For the first stage of a vacuum pump we need the driven rotor, 4,000 a year.

- Datum: shaft axis; z = 0 and z = 32 are the walls of the pumping room. Bore 44 mm, 2.5 mm off centre; sealing gap 0.04 mm at a radius of 19.5 mm.
- Bearings, 12 mm bore: z = -12 to 0, and z = 32 to 42. A 2.5 mm drilling at z = -6 draws off oil.
- Shaft seal for 12 mm at z = -28 to -21.
- Coupling hub, 9 mm bore, from z = -32 to -43, with a 3 x 3 x 10 key.
- At the far end it drives a second shaft by a tongue 3.9 mm thick, whose tip is at z = 37.5.
- Two opposite vanes, 4.95 mm thick and 12.7 mm high, with 3 mm springs between them at z = 8 and 24.
- 0.5 N m at 2,850 rpm, in oil.

Drum and shaft are one piece of 42CrMo4, so the journals and the sealing surface can be ground in one holding after hardening. The drum is 38.92 mm across and 31.94 mm long, which leaves 0.04 mm at the sealing line and 0.03 mm at each end. The journals are 11.96 mm. A grinding wheel can't leave a sharp corner between drum and journal, and with 0.02 mm of play round the journal and 0.03 mm at the end, a corner radius over 0.08 mm rubs on the edge of the bearing bore. So each of these corners has a relief groove, cut 0.2 mm deep into both ground faces: 1 mm along the journal and 0.3 mm up the end of the drum. That clears a wheel whose own corner has a radius of up to 0.3 mm, and leaves 0.22 mm of steel before the floors of the vane slots. A groove 0.5 mm up would leave a sliver of 0.02 mm there, which could break off into the bearing.

The vane slots are 5 mm wide and stop 6.5 mm from the axis. That keeps a 13 mm core, clear of the journals, and still lets a vane sink in fully with 0.3 mm to spare. Two 3.3 mm holes through the core let each spring push both vanes.

At the drive end the shaft steps down to 9 mm, with a taper that leads the seal on. Torque is no problem: 0.5 N m on 9 mm gives 3.5 MPa of shear before the keyway. A groove 2 mm wide at z = -6 collects creeping oil for the drilling. The far end has a 4 mm slot, 5 mm deep, for the tongue.

CAD program (build123d, mm):

```python
"""First rotor."""

from build123d import *

UP, DOWN = (Align.CENTER, Align.CENTER, Align.MIN), (Align.CENTER, Align.CENTER, Align.MAX)


def pairs(*places):
    return [(side * x, y) for x, y in places for side in (-1, 1)]


STAND_T = 24
STAND_X = -STAND_T / 2
FRONT_X = -STAND_X
ROTOR = 39
STAGE_1, STAGE_2 = 32, 12
BEARING_T = 12
STAGE_1_X = FRONT_X + BEARING_T
JOURNAL, PLAY, END_PLAY = 12, 0.04, 0.03  # PLAY is also the sealing gap
SLOT = 5
SLOT_FLOOR = 6.5
SPRING_HOLE = 3.3
SPRINGS = {STAGE_1: (8, 24), STAGE_2: (6,)}
SHAFT_END, HUB_X, KEY, KEY_L, KEY_DEPTH = 9, -8, 3, 10, 1.8
SHOULDER, KEY_Z = HUB_X - STAGE_1_X, HUB_X - STAGE_1_X - 5.8
TONGUE = 4
TONGUE_L = 5
SOCKET_END = STAGE_1 + 10
RJ, RR = (JOURNAL - PLAY) / 2, ROTOR / 2 - PLAY
RELIEF_T, RELIEF_L, RELIEF_H = 0.2, 1, 0.3  # grinding relief: depth in both faces, length along the journal, height up the drum's end (short of SLOT_FLOOR)
RELIEF = [(RJ, -RELIEF_L), (RJ - RELIEF_T, -RELIEF_L), (RJ - RELIEF_T, RELIEF_T), (RJ + RELIEF_H, RELIEF_T), (RJ + RELIEF_H, 0)]  # (radius, depth into the drum from its end)
FIRST_ROTOR = [(4, SHOULDER - 14), (SHAFT_END / 2, SHOULDER - 13.5), (SHAFT_END / 2, SHOULDER), (5.1, SHOULDER), (RJ, SHOULDER + 2),
               *[(r, END_PLAY + z) for r, z in RELIEF], (RR, END_PLAY),
               (RR, STAGE_1 - END_PLAY), *[(r, STAGE_1 - END_PLAY - z) for r, z in RELIEF[::-1]],
               (RJ, SOCKET_END - 0.4), (RJ - 0.3, SOCKET_END)]
JOURNAL_GROOVE = (11, -BEARING_T / 2 - 1, 2)  # collects the oil that creeps in from the shaft seal's side, for the drilling at z = -6


def turned(profile, *grooves):
    """A solid of revolution from (radius, z) points, with grooves (root, from, width)."""
    with BuildPart() as round_piece:
        with BuildSketch(Plane.XZ):
            Polygon((0, profile[0][1]), *profile, (0, profile[-1][1]), align=None)
            for root, z, width in grooves:
                with Locations((root / 2, z)):
                    Rectangle(root, width, align=Align.MIN, mode=Mode.SUBTRACT)
        revolve(axis=Axis.Z)
    return round_piece.part


def rotor(profile, width, *grooves):
    with BuildPart() as drum:
        add(turned(profile, *grooves))
        with Locations(*pairs((SLOT_FLOOR + ROTOR / 2, 0))):
            Box(ROTOR, SLOT, width, align=UP, mode=Mode.SUBTRACT)
        with Locations(*[(0, 0, z) for z in SPRINGS[width]]):
            Cylinder(SPRING_HOLE / 2, ROTOR, rotation=(0, 90, 0), mode=Mode.SUBTRACT)
    return drum.part


with BuildPart() as drum:
    add(rotor(FIRST_ROTOR, STAGE_1, JOURNAL_GROOVE))
    with Locations((0, 0, SOCKET_END)):  # takes the second rotor's tongue
        Box(JOURNAL, TONGUE, TONGUE_L, align=DOWN, mode=Mode.SUBTRACT)
    with BuildSketch(Plane((0, SHAFT_END / 2, KEY_Z), (0, 0, 1), (0, 1, 0))):  # DIN 6885 keyway
        SlotOverall(KEY_L, KEY)
    extrude(amount=-KEY_DEPTH, mode=Mode.SUBTRACT)

result = drum.part
```
